Design the short hollow link between the hub of a spraying drone and the hinge of a folding arm. Measure outward from the shoulder that stops it in the hub's clamp. That clamp holds it from 0 to 35 mm; the hinge's clamp holds it from 73 to 113 mm, where its floor is. A 5 mm spring plunger stands 2.7 mm out of that floor into the link's bore, and reaches 12.2 mm from the axis toward one side flat. Both sockets are eight-sided, 27.6 mm across the main flats and 30.7 mm across the cut corners, with rounded edges, and are slit so that they can be pinched. A rotor 511 mm out lifts with 82 N, and the link must not let the arm turn about its own length. A power plug of 15.6 x 8.2 mm has to pass through during assembly. It lives outdoors in spray. Yearly need: 1,800.

The sockets fix the outside, and the plug asks for a clear bore, so this is an eight-sided tube. I saw it 113 mm long from a 6063-T6 extrusion, 28 mm across flats with a 1.6 mm wall, and anodise it. The bore's flats lie 12.4 mm from the axis and clear the plunger by only 0.2 mm as drawn. An extruded wall can vary by as much, so some links would foul it. The drawing must therefore add a round relief in the bore at both ends, 25.4 mm across and 4 mm deep. That gives the plunger 0.5 mm and leaves 1.05 mm of wall at the milled flats.

An extrusion's size varies too much for a close clamp. Both ends are therefore milled to 27.5 mm across flats, which leaves 0.1 mm of play for the pinch to close. Each milled end is 40.5 mm long, with a 32 mm band at full size between them. The ends are alike, so the piece cannot go in the wrong way round.

Bending is worst at the hub clamp's mouth: 82 x 476 = 39 N m. The wall there is 1.35 mm. Counted as a round tube of 27.5 mm, which is weaker than the real section, it sees 39,000 / 691 = 56 MPa, well below the alloy's yield. The flats take the twist.

The part in build123d (millimetres):

```python
"""Stub."""

from build123d import *

ROOT_R = 194
FOLD_R = 311
STUB_AF, STUB_CORNER, STUB_FILLET, STUB_WALL = 28, 6, 6, 1.6
STUB_END_AF = 27.5
STUB_END_L = 40.5
POST_L = 10
INNER_FLANGE_L = 9
STUB_FROM = ROOT_R - POST_L / 2
STUB_L = FOLD_R - INNER_FLANGE_L - STUB_FROM


def mirrored(half):
    return [*half, *[(-x, y) for x, y in reversed(half)]]


def outline(points, radius=0):
    with BuildSketch() as sketch:
        Polygon(*points, align=None)
        if radius:
            fillet(sketch.vertices(), radius)
    return sketch.sketch


def octagon(af, corner, radius=0):
    h = af / 2
    return outline(mirrored([(h - corner, -h), (h, corner - h), (h, h - corner), (h - corner, h)]), radius)


def stub_section(af):
    with BuildSketch() as sketch:
        add(octagon(STUB_AF, STUB_CORNER, STUB_FILLET))
        if af != STUB_AF:
            offset(amount=(af - STUB_AF) / 2)
    return sketch.sketch


with BuildPart() as stub:
    extrude(Plane.YZ * stub_section(STUB_END_AF), amount=STUB_L, dir=(1, 0, 0))
    extrude(Plane.YZ.offset(STUB_END_L) * stub_section(STUB_AF), amount=STUB_L - 2 * STUB_END_L, dir=(1, 0, 0))
    extrude(Plane.YZ * stub_section(STUB_AF - 2 * STUB_WALL), amount=STUB_L, dir=(1, 0, 0), mode=Mode.SUBTRACT)

result = stub.part
```
